- Raises a mower deck by radio, yet lets the deck ride up over humps without moving the actuator.
- Datum: the lift shaft's axis. The crank turns freely on it by a welded-in hub, 32 mm outside.
- An electric actuator pulls and pushes with up to 2500 N. Its 100 mm stroke must turn the crank 42 degrees, evenly to both sides of square. Its eye turns on a shoulder screw with an M8 thread.
- A lever fixed on the shaft carries a 10 mm pin at a radius of 70 mm. When the crank lifts, this pin stands 13 degrees from the line between shaft and actuator pin. From there it must be free to run 42 degrees across that line.
- Room: 30 mm along the shaft, and a radius of 160 mm under the cover.
- Grass and dust; 300 a year.

Half the stroke over the sine of half the swing sets the arm: 50 / sin 21° = 139.5 mm. The hole there is tapped M8 for the actuator's screw.

The free travel comes from a curved slot at 70 mm radius, 10.4 mm wide for the 10 mm pin. One end lifts the pin. When the deck rides up, the pin leaves that end and runs along the slot, so no force reaches the actuator.

The slot nearly cuts the arm across, so the plate widens there to leave about 12 mm beyond each end. At 2500 N the moment at the slot is 2500 x 69.5 = 174 N m. The two lands lie 72 mm apart and carry it as 2.4 kN each, or 17 MPa, and the cross force bends them with about 23 MPa more.

The plate is 12 mm S355. That gives the M8 thread its depth and keeps the pin's pressure low: 5 kN / (10 x 12) = 42 MPa with the actuator stalled. Laser cutting makes outline, hub hole and slot in one setting.

CAD program (CadQuery, mm):

```python
"""Lift crank. The arm lies along X from the shaft's axis. The deck's weight keeps the float pin at the slot's upper end, toward +Z; a hump lifts the deck along the slot, over the whole stroke."""

import math
import cadquery as cq


def polar(radius, angle, centre=(0, 0)):
    return centre[0] + radius * math.cos(math.radians(angle)), centre[1] + radius * math.sin(math.radians(angle))


def bearing_of(a, b):
    """The direction from a to b, in degrees."""
    return math.degrees(math.atan2(b[1] - a[1], b[0] - a[0]))


HEAVY = 12
STROKE = 100
PIN_D = 10
LIFT_X = (-318, 305)
SWING = 21
TIE_CRANK_L = 70
LIFT_CRANK_L = STROKE / 2 / math.sin(math.radians(SWING))
TIE_LEAN = math.degrees(math.asin(2 * TIE_CRANK_L / (LIFT_X[1] - LIFT_X[0])))  # the float pin's angle from the arm's line when the crank lifts
CRANK_HUB = (32, 29)
FLOAT_SLOT = PIN_D + 0.4


def wrap(circles):
    """The closed line that lies tight round the circles (x, y, radius), given anticlockwise."""
    pairs = list(zip(circles, circles[1:] + circles[:1]))
    leaves = [bearing_of(a, b) - math.degrees(math.acos((a[2] - b[2]) / math.dist(a[:2], b[:2]))) for a, b in pairs]
    line = cq.Workplane("XZ").moveTo(*polar(circles[0][2], leaves[-1], circles[0]))
    for k, (a, b) in enumerate(pairs):
        start, turn = leaves[k - 1], (leaves[k] - leaves[k - 1]) % 360
        line = line.threePointArc(*(polar(a[2], start + f * turn, a) for f in (0.5, 1)))
        line = line.lineTo(*polar(b[2], leaves[k], b))
    return line.close()


ends = [polar(TIE_CRANK_L, TIE_LEAN - turn) for turn in (2 * SWING, 0)]
play = math.degrees((FLOAT_SLOT - PIN_D) / 2 / TIE_CRANK_L)
low, middle, high = (TIE_LEAN - turn for turn in (2 * SWING - play, SWING, play))
slot_r = FLOAT_SLOT / 2
inner, outer = TIE_CRANK_L - slot_r, TIE_CRANK_L + slot_r

crank = (
    wrap([(0, 0, 26), (*ends[0], 17), (LIFT_CRANK_L, 0, 13), (*ends[1], 17)])
    .moveTo(0, 0)
    .circle((CRANK_HUB[0] + 0.3) / 2)
    .moveTo(LIFT_CRANK_L, 0)
    .circle(8 / 2)
    .extrude(HEAVY / 2, both=True)
)
slot = (
    cq.Workplane("XZ")
    .moveTo(*polar(outer, low))
    .threePointArc(polar(outer, middle), polar(outer, high))
    .threePointArc(polar(slot_r, high + 90, polar(TIE_CRANK_L, high)), polar(inner, high))
    .threePointArc(polar(inner, middle), polar(inner, low))
    .threePointArc(polar(slot_r, low - 90, polar(TIE_CRANK_L, low)), polar(outer, low))
    .close()
    .extrude(HEAVY, both=True)
)

result = crank.cut(slot)
```
